All leads of a drone cross its petrol tank's bay in this duct, shut off from vapour; they are laid in from above with their plugs on, and the wing closes it through 4 mm wide foam tape squeezed to 2 mm. From the middle of the front bulkhead's front face, level with the tank's top, the bulkheads lie at 0 to 6 and 294 to 302 mm and may be notched; two straps, 20 mm wide and 1 mm thick, cross the tank's top 66 and 162 mm aft; the wing is 16.6 mm up at its lowest, with an opening 92 mm wide from 100 to 170 mm aft for ten leads, the outermost 7 mm thick and 46 mm out. Three engine leads run on aft near the middle, past a fuel probe's 22 mm head, 38 mm to the right and 228 mm aft, which sends in one 2 mm lead; the tape's front run, behind the front bulkhead, reaches 88 mm out, about 2 mm short of the pod's skin, over rails whose tops lie 15 mm up and which begin 60 mm out. Yearly need: 60.

Plugs on finished leads rule out a closed tube, so this is an open trough with the wing as its lid. The top edge has to follow the wing's curve at 2 mm, and the plan changes width. Printed PA12 gives that without a tool, and it stands petrol.

The trough is 302 mm long and lies in notches in both bulkheads. Its floor is 2 mm above the tank and 1 mm above the straps, and floor and walls are 1 mm thick. It is 102 mm wide as far as the wing's opening needs it, which leaves 0.5 mm beside the outermost leads. Then it narrows at 45° to 38 mm for the engine's leads, and its wall passes the probe's head by 8 mm.

A 1 mm wall is no seat for foam tape. The edge therefore widens to a 4 mm rim, 2 mm thick. Behind the front bulkhead the rim runs out 88 mm to each side over the rails. A 2.2 mm notch lets in the probe's lead.

The tape alone would not shut the vapour off. The probe's notch is 3.3 mm deep, and the tape, 3 mm thick when free, reaches only 1 mm into it, which would leave about 2 mm² open round the lead. A gap of 0.1 mm also stays between the rim's front run and the front bulkhead, and the duct has play in its notches. Past each end of the front run, an opening about 2 mm wide and 2 mm high would lead over the bulkhead's top, between tape and skin. Petrol-proof sealant that stays soft therefore closes all of these. The duct is bedded in it in both bulkheads' notches. Before the wing goes on, the sealant fills the lead's notch and the gap along the front bulkhead, level with the rim. At each end of the front run it also reaches the skin and stands 3 mm above the rim, so that the wing squeezes it by 1 mm. Wing and duct still come off, and the sealant is made good each time before the wing goes back on.

CAD program (build123d, mm):

```python
"""Cable duct. Keeps every lead but the fuel probe's out of the tank's bay. It lies in notches of both bulkheads, the leads are laid in from above, and the wing is its lid.

x runs to the left, y aft and z up. The middle of the front bulkhead's front face, level with the tank's top, is at (0, 534, 393).
"""

import math
from build123d import *

GLUE = 0.1
THICK_PLY = 6
GASKET = (4, 3)
TANK_FRAME_Y = 534
FIREWALL_Y = 828
FIREWALL = 8
RAIL_TOP = 408
PROBE_AT = (-38, 762)
DUCT_EDGE, DUCT_Z, DUCT_WALL, DUCT_RIM = ((51, TANK_FRAME_Y), (51, 708), (19, 740), (19, FIREWALL_Y + FIREWALL)), 395, 1, 2
WING_GAP = 2
SEAL_HALF = 88
WING_Y = 535
WING_Z = 421
CHORD = 300
THICK = 0.11
CAMBER = 0.02
WING_TRAIL = 0.6
LOW = (Align.CENTER, Align.CENTER, Align.MIN)


def tan(angle):
    return math.tan(math.radians(angle))


def spline(points, tangents=None):
    return Edge.make_spline([Vector(p) for p in points], tangents, parameters=list(range(len(points))), scale=False)


def lines(*points):
    return [Edge.make_line(a, b) for a, b in zip(points, points[1:])]


def foil_point(s, chord, wall=0, thick=THICK, camber=CAMBER, trail=WING_TRAIL):
    """A point of a NACA four-digit section, wall under its skin; s is 1 at the trailing edge above, 0 at the nose and -1 below."""
    def skin(s):
        u = s * s
        half = 5 * thick * chord * (0.2969 * abs(s) - 0.126 * u - 0.3516 * u ** 2 + 0.2843 * u ** 3 - 0.1036 * u ** 4) + u * trail / 2
        return Vector(u * chord, camber * chord * (1 - ((u - 0.4) / (0.4 if u < 0.4 else 0.6)) ** 2) + math.copysign(half, s))
    along = (skin(s + 1e-4) - skin(s - 1e-4)).normalized()
    p = skin(s) + Vector(along.Y, -along.X) * wall
    return p.X, p.Y


def foil_height(y, side, chord, wall=0, **kind):
    return foil_point(side * math.sqrt(y / chord), chord, wall, **kind)[1]


def wing_bottom(y):
    return WING_Z + foil_height(y - WING_Y, -1, CHORD)


RAIL_Y = (TANK_FRAME_Y + THICK_PLY, FIREWALL_Y)


def duct_face(grow=0, front=TANK_FRAME_Y, rear=FIREWALL_Y + FIREWALL):
    """The cables' duct from above, between two stations."""
    half = [(x + grow, min(max(y + grow * tan(22.5), front), rear) if 0 < k < 3 else (rear if k else front)) for k, (x, y) in enumerate(DUCT_EDGE)]
    with BuildSketch() as plan:
        Polygon(*half, *[(-x, y) for x, y in half[::-1]], align=None)
    return plan.sketch


def duct_rim(rear):
    """The line of the wing's gasket: in from the skin behind the tank frame, and aft along the duct's walls."""
    front = RAIL_Y[0] + GLUE
    with BuildSketch() as rim:
        add(duct_face(GASKET[0] - DUCT_WALL, front, rear))
        with Locations((0, front)):
            Rectangle(2 * SEAL_HALF, GASKET[0], align=(Align.CENTER, Align.MIN))
        add(duct_face(-DUCT_WALL), mode=Mode.SUBTRACT)
    return rim.sketch


def under_wing(low, high):
    """The layer that lies between these depths under the wing."""
    ys = [RAIL_Y[0] + (WING_Y + CHORD - RAIL_Y[0]) * (k / 20) ** 1.6 for k in range(21)]
    upper, lower = ([(-120, y, wing_bottom(y) - depth) for y in ys] for depth in (high, low))
    return Solid.extrude(Face(Wire([spline(upper), *lines(upper[-1], lower[-1]), spline(lower[::-1]), *lines(lower[0], upper[0])])), (240, 0, 0))


PROBE_LEAD_Z = wing_bottom(PROBE_AT[1]) - GASKET[1] - 1.2

mouth, high = wing_bottom(RAIL_Y[0]) - WING_GAP - DUCT_Z, wing_bottom(FIREWALL_Y) - WING_GAP - DUCT_Z
with BuildPart() as rim:
    extrude(Plane.XY.offset(DUCT_Z) * duct_rim(FIREWALL_Y - GLUE), high)
    add(under_wing(WING_GAP + DUCT_RIM, 0), mode=Mode.INTERSECT)
with BuildPart() as duct:
    extrude(Plane.XY.offset(DUCT_Z) * duct_face(), mouth)
    extrude(Plane.XY.offset(DUCT_Z) * duct_face(0, RAIL_Y[0] + GLUE), high)
    add(rim.part)
    with Locations((0, RAIL_Y[0] + GLUE, RAIL_TOP + GLUE)):
        Box(2 * SEAL_HALF, GASKET[0], DUCT_Z + mouth - RAIL_TOP - 1, align=(Align.CENTER, Align.MIN, Align.MIN))  # lies over the rails
    add(under_wing(WING_GAP, -20), mode=Mode.SUBTRACT)
    extrude(Plane.XY.offset(DUCT_Z + DUCT_WALL) * duct_face(-DUCT_WALL), 2 * high, mode=Mode.SUBTRACT)
    with Locations((-DUCT_EDGE[-1][0], PROBE_AT[1], PROBE_LEAD_Z - 1.1)):
        Box(10, 2.2, 10, align=LOW, mode=Mode.SUBTRACT)  # notch of the fuel probe's lead, filled with soft sealant level with the rim

result = duct.part
```
